Design the housing for the pulley at the end of a belt-driven linear module. Datum is the pulley's axis.

- The module's end face is 55 mm away, 100 mm wide and 112 mm high, with its underside 58 mm below the axis. It has M8 threads, 24 mm deep, 35 mm either side of the middle and 47 mm below the axis.
- The pulley is 35 mm wide over its 70 mm flanges. The 30 mm belt leaves toward the module above and below.
- Two bearing caps enter from the sides: spigots of 71.94 mm, flange seats 113 mm apart, 92 mm flanges, four M4 screws on an 82 mm circle.
- A 4 mm key must pass from the outer end to a screw 39.8 mm above the axis.

The belt pulls with up to 2,050 N in each run; at the module's idler end both runs do so at once, which puts 4,100 N on the housing. Forty a year.

The bore does two jobs. At 72 mm it centres both caps, and it lets the pulley with its 70 mm flanges slide in from the side, already on its shaft. Bored straight through in one pass, it keeps the two bearings in line.

I mill the block from 6061, 113 mm wide to suit the caps' seats, 110 long, and 112 high like the module. A window 42 x 88 mm toward the module passes both belt runs.

The belt pulls the block against the module at axis height, well inside the contact face. Two M8 screws low down are therefore enough to hold it. Their heads sit in 14.5 mm counterbores and leave 60 mm of grip, so an 80 mm screw has 20 mm of thread.

Four M4 threads on each side take the caps, and 0.5 mm chamfers start them. A 5.8 mm hole in the outer end is the key's way to the belt screw.

The part in CadQuery (millimetres):

```python
"""Pulley block. The origin lies on the pulley's axis; the module's body meets it at -y."""

import cadquery as cq

T10 = 9.53
PITCH = {3: 0.5, 4: 0.7, 5: 0.8, 6: 1, 8: 1.25, 10: 1.5, 12: 1.75, 16: 2}
CORE = {3: 2.5, 4: 3.3, 5: 4.2, 6: 5, 8: 6.8, 10: 8.5, 12: 10.2, 16: 14}
CLEAR = {3: 3.4, 4: 4.5, 5: 5.5, 6: 6.6, 8: 9, 10: 11, 12: 13.5}
COUNTERBORE = {4: 8.5, 5: 9.5, 6: 11, 8: 14.5, 10: 17.5}
MODULE_HEIGHT = 112
PULLEY_Z = 58
PULLEY_D = 64.8
BRIDGE_BELT = (30, 2.6)
END_BLOCK, END_BORE, END_BLOCK_BOLTS = (113, 110), 72, [(-35, 11), (35, 11)]
CAP_SCREWS = 82  # pitch circle


def tapped(m, side, depth):
    """Blind tapped holes for the cap screws from an end face, drilled three pitches deeper."""
    face = cq.Workplane("YZ", origin=(side * width / 2, 0, 0)).polarArray(CAP_SCREWS / 2, 45, 360, 4)
    thread = face.circle(m / 2).extrude(-side * depth)
    face = cq.Workplane("YZ", origin=(side * width / 2, 0, 0)).polarArray(CAP_SCREWS / 2, 45, 360, 4)
    core = face.circle(CORE[m] / 2).extrude(-side * (depth + 3 * PITCH[m]))
    return thread.union(core)


width, length = END_BLOCK
bolts = [(u, v - PULLEY_Z) for u, v in END_BLOCK_BOLTS]

housing = (
    cq.Workplane("XY")
    .box(width, length, MODULE_HEIGHT)
    .translate((0, 0, MODULE_HEIGHT / 2 - PULLEY_Z))
    .edges("|X")
    .chamfer(2)
)
housing = housing.cut(cq.Workplane("YZ").circle(END_BORE / 2).extrude(width / 2, both=True))
housing = housing.edges("%CIRCLE").chamfer(0.5)

# belt window
housing = housing.cut(cq.Workplane("XZ").rect(42, 88).extrude(length / 2).edges("|Y").fillet(10))

# the key's way to the draw screw
key_z = PULLEY_D / 2 + BRIDGE_BELT[1] + T10 / 2
housing = housing.cut(cq.Workplane("XZ").center(0, key_z).circle(5.8 / 2).extrude(-length / 2))

housing = housing.cut(
    cq.Workplane("XZ").pushPoints(bolts).circle(CLEAR[8] / 2).extrude(length / 2, both=True)
)
housing = housing.cut(
    cq.Workplane("XZ", origin=(0, 5, 0))
    .pushPoints(bolts)
    .circle(COUNTERBORE[8] / 2)
    .extrude(-(length / 2 - 5))
)

for s in (-1, 1):
    housing = housing.cut(tapped(4, s, 12))

result = housing
```
